A short mast on a vehicle's roof carries a lidar. This cover hides the mast and keeps rain out of the opening in the roof. Heights count from the flat roof surface around the mast.
- The roof opening has a raised rim, 168 x 108 mm outside and 22 mm high.
- The lidar is 100 mm across. It stands 116 mm up, and its window begins at 139 mm and must stay clear. Its two feet span 136 mm.
- A foam ring, 97 mm inside and 116 mm outside, will seal the cover to the lidar from below.
- A bracket on the mast offers M5 threads on two opposite sides, 27 and 97 mm up. Its legs will be bent to suit the cover.
- Sun, rain and washing; 200 a year, with little money for tools.

At 200 a year an injection tool is hard to repay, so the cover is vacuum-formed from ABS over a single form, then routed, drilled and painted.

It is a square hood, 196 mm wide at the foot with 3 mm walls. That leaves 11 mm beside the 168 mm rim and room for the lidar's feet. The lower edge stops 0.5 mm above the roof, so water that creeps under still has to climb the 22 mm rim.

The top lies at 135 mm, 4 mm below the lidar's window. Its opening is 104 mm, 2 mm clear all round, and the foam ring closes that gap from below.

The walls lean in by 2 degrees so that the form releases. Upright corners have a 26 mm radius and the top edge 9 mm, which helps the sheet stretch evenly. Four 5.5 mm holes meet the bracket's threads.

The model, in FreeCAD:

```python
"""Mast cover. z counts from the ground; the flat roof around the mast lies at FAIRING_Z."""

import FreeCAD as App
import Part
from FreeCAD import Vector
from math import radians, tan

WALL = 3
FAIRING_Z = 1615
COVER_W, COVER_TOP, COVER_R, COVER_DRAFT, COVER_SCREWS = 196, 1750, 26, 2, (1642, 1712)
LIDAR_D = 100
X, Y, Z = Vector(1, 0, 0), Vector(0, 1, 0), Vector(0, 0, 1)


def rounded_square(w, r, z):
    h = w / 2
    c = h - r
    return Part.Wire([
        Part.makeLine(Vector(h, -c, z), Vector(h, c, z)),
        Part.makeCircle(r, Vector(c, c, z), Z, 0, 90),
        Part.makeLine(Vector(c, h, z), Vector(-c, h, z)),
        Part.makeCircle(r, Vector(-c, c, z), Z, 90, 180),
        Part.makeLine(Vector(-h, c, z), Vector(-h, -c, z)),
        Part.makeCircle(r, Vector(-c, -c, z), Z, 180, 270),
        Part.makeLine(Vector(-c, -h, z), Vector(c, -h, z)),
        Part.makeCircle(r, Vector(c, -c, z), Z, 270, 360),
    ])


def cover_form(inset):
    sections = []
    top = COVER_TOP - inset
    for z in (FAIRING_Z - 20, top):
        grow = (FAIRING_Z - z) * tan(radians(COVER_DRAFT))
        sections.append(rounded_square(COVER_W + 2 * (grow - inset), COVER_R + grow - inset, z))
    form = Part.makeLoft(sections, True, True)
    rim = [e for e in form.Edges if e.CenterOfMass.z > top - 0.01]
    return form.makeFillet(9 - inset, rim)


def skin(form, box):
    return form(0).cut(form(WALL)).common(box)


TURNS = [App.Placement(), App.Placement(Vector(), App.Rotation(Z, 180))]  # the left side, and the same thing turned round for the right
SIDE = App.Placement(Vector(COVER_W / 2, 0, FAIRING_Z), App.Rotation(Y, -COVER_DRAFT))
COVER_HOLES = [
    Part.makeCylinder(5.5 / 2, 20, Vector(-10, 0, z - FAIRING_Z), X).transformed((t * SIDE).toMatrix())
    for t in TURNS for z in COVER_SCREWS
]

cover = skin(cover_form, Part.makeBox(400, 400, 1800 - (FAIRING_Z + 0.5), Vector(-200, -200, FAIRING_Z + 0.5)))
cover = cover.cut(Part.makeCylinder((LIDAR_D + 4) / 2, 10, Vector(0, 0, COVER_TOP - 10)))
for hole in COVER_HOLES:
    cover = cover.cut(hole)

result = cover
Part.show(result)
```
